Each meter wire of a current transformer ends on one of these, under an M4 screw on top of a 2.5 mm plastic wall, and 20,000 are needed a year. It carries 5 A from a 1.5 mm² stranded lead that is soldered on inside the case, where the coil lies 15.2 mm below the wall's top face. It goes into the wall sideways, from a seam, 7.5 mm deep, with 2.5 mm left for the other half of the case to bear on; above the wall, two cheeks 10.8 mm apart guide a square clamp plate, and slots at their feet let the part reach under them, so that they hold it down. A screwdriver leans on it with up to 150 N.

One piece has to carry the thread outside, the solder joint inside and its own anchorage. A strip of 1.5 mm brass, bent into a bridge 14 mm over its legs and 10 mm wide, does all three. The bridge lies on the wall and takes the screwdriver's push, and the legs pass through the wall. The cheeks lap 1.6 mm over each end of the bridge and keep it from lifting.

One leg ends 5 mm below the wall's top face. The other runs to 10.5 mm as the solder tag, still 4.7 mm clear of the coil, with a 2 mm eye for the lead.

Sheet of 1.5 mm holds only about two M4 threads, so a collar drawn 1.5 mm downward makes it 3 mm, just over four pitches. Brass draws, bends and solders well. A progressive die makes the part, and tin plating follows.

CAD program (build123d, mm):

```python
"""Terminal. A bridge that lies on the top wall with its legs through it; the longer leg is the solder tag."""

from build123d import *

WALL = 2.5
TERMINAL_THREAD = 4  # ISO metric M4, for an insulated ring lug or a wire each side, up to 6 mm2
BRASS_T, BEND_R, PUNCH_R, COLLAR_H = 1.5, 1.2, 0.75, 1.5
COLLAR_D = TERMINAL_THREAD + BRASS_T
BRIDGE_L = 14
BRIDGE_W = 10
LEG_DEPTH, TAG_DEPTH, EYE_D, EYE_DEPTH = 5, 10.5, 2, 7
HANGING = (Align.CENTER, Align.CENTER, Align.MAX)
DOWNWARD = (Align.CENTER, Align.MAX)


def terminal_section(inset=0):
    """The terminal's bent strip, `inset` under both its faces, with two long legs."""
    with BuildSketch() as strip:
        for depth, mode in ((inset, Mode.ADD), (BRASS_T - inset, Mode.SUBTRACT)):
            with Locations((0, BRASS_T - depth)):
                RectangleRounded(BRIDGE_L - 2 * depth, 2 * TAG_DEPTH, BEND_R + BRASS_T - depth,
                                 align=DOWNWARD, mode=mode)
        with Locations((0, -TAG_DEPTH)):
            Rectangle(BRIDGE_L, TAG_DEPTH, align=DOWNWARD, mode=Mode.SUBTRACT)
    return strip.sketch


with BuildPart() as terminal:
    with BuildSketch(Plane.XZ):
        add(terminal_section())
        with Locations((-BRIDGE_L / 2, -LEG_DEPTH)):
            Rectangle(BRIDGE_L, TAG_DEPTH, align=DOWNWARD, mode=Mode.SUBTRACT)
    extrude(amount=BRIDGE_W / 2, both=True)
    fillet(terminal.edges().filter_by(Axis.X).filter_by_position(Axis.Z, -2 * TAG_DEPTH, -WALL), PUNCH_R)
    with BuildSketch(Plane.YZ), Locations((0, -EYE_DEPTH)):
        Circle(EYE_D / 2)
    extrude(amount=BRIDGE_L, mode=Mode.SUBTRACT)
    # Drawn collar, tapped M4
    with Locations((0, 0, BRASS_T)):
        Cylinder(COLLAR_D / 2, BRASS_T + COLLAR_H, align=HANGING)
        Hole(TERMINAL_THREAD / 2)

result = terminal.part
```
